Under a slewing drive, a plate passes the turning torque from the drive's ring to a splined hub on a leg's post. The ring's flat face, 260 to 520 mm in diameter, lies on top. It has eight M16 threads on a 470 mm circle and, on the same circle, four 20 mm dowels that stand out 18 mm. The hub below is 245 mm outside, on the same axis, and the post's 204 mm spline passes through. A round dirt guard of 610 mm hangs beneath. The torque reaches 105 kN m, with 65 kN upward from the hub. Mud and water splash it; 24 are needed a year.

The dowels decide the thickness. If they take all 105 kN m, each carries 112 kN, which presses on 20 × 18 mm of plate with 310 MPa. That suits S355, and 20 mm of plate holds the dowels' full length. The upward load passes almost straight from the hub into the ring's face, so it hardly bends the plate.

The disc is 630 mm, which leaves a 10 mm step to weld the guard. The bore of 210 clears the spline. Eight 75 mm holes on a 350 mm circle take out 5.5 kg, and the webs between them still see only 64 MPa of shear.

The blank is laser-cut. Welding the hub warps it, so the ring's seat, the 17.5 mm bolt holes and the 20.1 mm dowel holes are machined afterwards. Four sunk screw holes hold it on the table for that.

The part in FreeCAD (millimetres):

```python
"""Swing plate."""

import math
import FreeCAD as App
import Part
from FreeCAD import Vector

CLEAR = {3: 3.4, 4: 4.5, 5: 5.5, 6: 6.6, 8: 9, 10: 11, 12: 13.5, 16: 17.5, 20: 22}
DOWEL_PLAY = 0.1
SLEW_RING_PCD = 470
SLEW_DOWEL = (20, 18)
HOLD_DOWN, HOLD_DOWN_PCD = (6.6, 14, 5), 410  # sunk holes that hold a plate on the table while its slew seat is faced
SWING_PLATE = 630
SWING_PLATE_BORE = 210
SWING_PLATE_T = 20


def polar(radius, angle):
    return radius * math.cos(math.radians(angle)), radius * math.sin(math.radians(angle))


def bolt_circle(pcd, count, start=0):
    return [polar(pcd / 2, start + k * 360 / count) for k in range(count)]


def holes(points, d, depth=None, top=0, reach=400):
    """Holes along z: blind ones go down from the top, the others right through."""
    if depth:
        return [Part.makeCylinder(d / 2, depth, Vector(x, y, top - depth)) for x, y in points]
    return [Part.makeCylinder(d / 2, 2 * reach, Vector(x, y, top - reach)) for x, y in points]


def slew_dowels():
    return bolt_circle(SLEW_RING_PCD, 4, 22.5)


def hold_down_points():
    return bolt_circle(HOLD_DOWN_PCD, 4)


def hold_down_holes(face):
    hole, head, sunk = HOLD_DOWN
    cone = (head - hole) / 2 / math.tan(math.radians(118 / 2))
    bottom = face - sunk - cone
    tools = holes(hold_down_points(), head, sunk, face)
    tools += [Part.makeCone(hole / 2, head / 2, cone, Vector(x, y, bottom)) for x, y in hold_down_points()]
    tools += holes(hold_down_points(), hole, SWING_PLATE_T, bottom)
    return tools


plate = Part.makeCylinder(SWING_PLATE / 2, SWING_PLATE_T)
cutters = hold_down_holes(SWING_PLATE_T)
cutters += holes(bolt_circle(SLEW_RING_PCD, 8), CLEAR[16])
cutters += holes(slew_dowels(), SLEW_DOWEL[0] + DOWEL_PLAY)
cutters += holes([(0, 0)], SWING_PLATE_BORE)
cutters += holes(bolt_circle(350, 8, 22.5), 75)

result = plate.cut(cutters).removeSplitter()
Part.show(result)
```
